Under each inner wing of our drone is a shallow recess, 65.4 x 89.4 with 3.2 mm corners, that needs a lid. The lid also carries two speed controllers on its inner face. Each is 26 x 56 mm and 18 high with its fins, weighs 52 g and gives off 9 W. A fan blows along the fins.

Datum is the middle of the recess, x aft. The lid lands on a ledge 2.65 mm below the wing's surface. Screw posts for 2.2 mm tapping screws stand at x ±27, y ±39. The air has to get out along the rear edge, where the frame has a channel 66 mm long.

The day may be 40 °C and the controllers about 40 K above it. We need 300 a year, and I'd rather not stock a left and a right one.

With controllers near 80 °C taped to it, the lid should spread heat and not soften. I make it from 0.8 mm 6061-T6 sheet, laser-cut and painted, with the faces for the tape masked. It stays flat, so there is nothing to bend.

At 65 x 89 it has 0.2 mm of play all round in the recess, and its outer face lies about 1.8 mm under the wing's surface. The two controllers sit side by side at x ±14, 2 mm apart. They end at y ±28, clear of the four 2.4 mm screw holes.

A notch in the rear edge, 4 deep and 66 long, meets the frame's channel and gives the air about 260 mm² to leave by. Holes and notch are the same on both sides of the fore-and-aft line, so the same lid serves the other wing.

The model, in CadQuery:

```python
"""Controller cover. Carries two speed controllers, and lets their cooling air out."""

import cadquery as cq

CONTROLLER_BAY = (65, 89)
COVER_THICK = 0.8
COVER_SCREWS = [(x, y) for x in (-27, 27) for y in (-39, 39)]
AIR_SLOT = (4, 66)  # it leaves along the rear wall of the cover's recess; at 9 W each the controllers settle about 40 K above the day's air


def plan(size, radius):
    """A rounded rectangular plate about the origin."""
    return cq.Workplane("XY").box(*size, COVER_THICK).edges("|Z").fillet(radius)


bay = CONTROLLER_BAY
screws = COVER_SCREWS
slot = AIR_SLOT

plate = (
    plan(bay, 3)
    .faces(">Z")
    .workplane(origin=(0, 0, 0))
    .pushPoints(screws)
    .hole(2 * 1.2)
    .cut(plan((2 * slot[0], slot[1]), 2).translate((bay[0] / 2, 0, 0)))
)

result = plate
```
